Our vacuum gauge needs a conductor that takes 2.8 kV through an alumina insulator to the anode, and seals there. Measure along the axis from the insulator's vacuum face, positive toward air.

The insulator is 20 mm long, bored 3.16 mm for the first 2.5 mm and 3.7 mm beyond. On the vacuum side lies a loose disc, 1.5 mm thick with a 3.3 mm bore. The anode's stem starts at -1.5 mm. It has a 3.0 mm bore, 6.5 mm deep, and a 0.8 mm slit across it, 14.5 mm deep. Hold the anode and fix its angle, but let pliers pull it off.

In the air, a sprung contact slides on along the axis and touches at 25 mm. Its face rests about 0.5 mm off the axis. A circuit board lies at 28.9 mm.

Make 3,000 a year, for baking at 200 °C, 1 MPa from inside and leaks below 1e-9 mbar·l/s.

Kovar shrinks nearly as alumina does, so the joint survives cooling from the braze. The pin is turned from 3.5 mm wire and nickel plated for brazing.

- **Seal:** a 3.06 mm land leaves a 0.05 mm braze gap. Pressure pushes with 1 × π/4 × 3.16² = 7.8 N. Over π × 3.06 × 2.5 = 24 mm² of braze that is 0.3 MPa.
- **Shoulder:** the 3.5 mm body rests where the narrow bore ends. This sets the depth for brazing, and takes the pull when the anode comes off.
- **Grip:** the land runs 2 mm into the stem with 0.06 mm of interference. Ahead of it the pin is 2.97 mm, so the stem is guided before it grips. A thread would trap gas.
- **Angle:** the end is milled to a tang, 0.75 mm thick and 3.5 mm long. It reaches 2.5 mm past the bore's floor into the slit, and leaves about ±1° of play.
- **Air end:** 2 mm thick and pointed, it pushes the contact aside by about 0.5 mm.

CAD program (build123d, mm):

```python
"""Feedthrough pin. Its shoulder rests in the insulator for brazing; its flat tang keys the anode by the stem's slit.

Z runs toward air from the tang's end, so the insulator's vacuum face is at Z = 10.5.
"""

from build123d import *

FIT = 0.05
INSULATOR_L = 20
BRAZE_L = 2.5
PIN_D, PIN_LAND, PIN_PILOT, PIN_TIP, PIN_OUTSIDE, PIN_POINT = 3.5, 3.06, 2.97, 2, 7, 0.5
TANG_L = 3.5
PILOT_L = 3.5
GRIP_L = 2
SLIT = 0.8
DISC_T = 1.5
PIN_INSIDE = TANG_L + PILOT_L + GRIP_L + DISC_T
PIN_L = PIN_INSIDE + INSULATOR_L + PIN_OUTSIDE
PIN_INNER = [(PIN_PILOT - 2 * PIN_POINT, 0), (PIN_PILOT, PIN_POINT), (PIN_PILOT, TANG_L + PILOT_L - PIN_POINT),
             (PIN_LAND, TANG_L + PILOT_L), (PIN_LAND, PIN_INSIDE + BRAZE_L)]  # (diameter, from that end)
PIN_OUTER = [(PIN_TIP - 2 * PIN_POINT, 0), (PIN_TIP, 2 * PIN_POINT), (PIN_TIP, PIN_OUTSIDE)]
UP = (Align.CENTER, Align.CENTER, Align.MIN)

corners = [(0, 0), *PIN_INNER, (PIN_D, PIN_INNER[-1][1]), (PIN_D, PIN_L - PIN_OUTSIDE),
           *[(d, PIN_L - z) for d, z in reversed(PIN_OUTER)], (0, PIN_L)]
with BuildPart() as pin:
    with BuildSketch(Plane.XZ):
        Polygon(*[(d / 2, z) for d, z in corners], align=None)
    revolve(axis=Axis.Z)
    with GridLocations(0, PIN_D + SLIT - FIT, 1, 2):
        Box(PIN_D, PIN_D, TANG_L, align=UP, mode=Mode.SUBTRACT)

result = pin.part
```
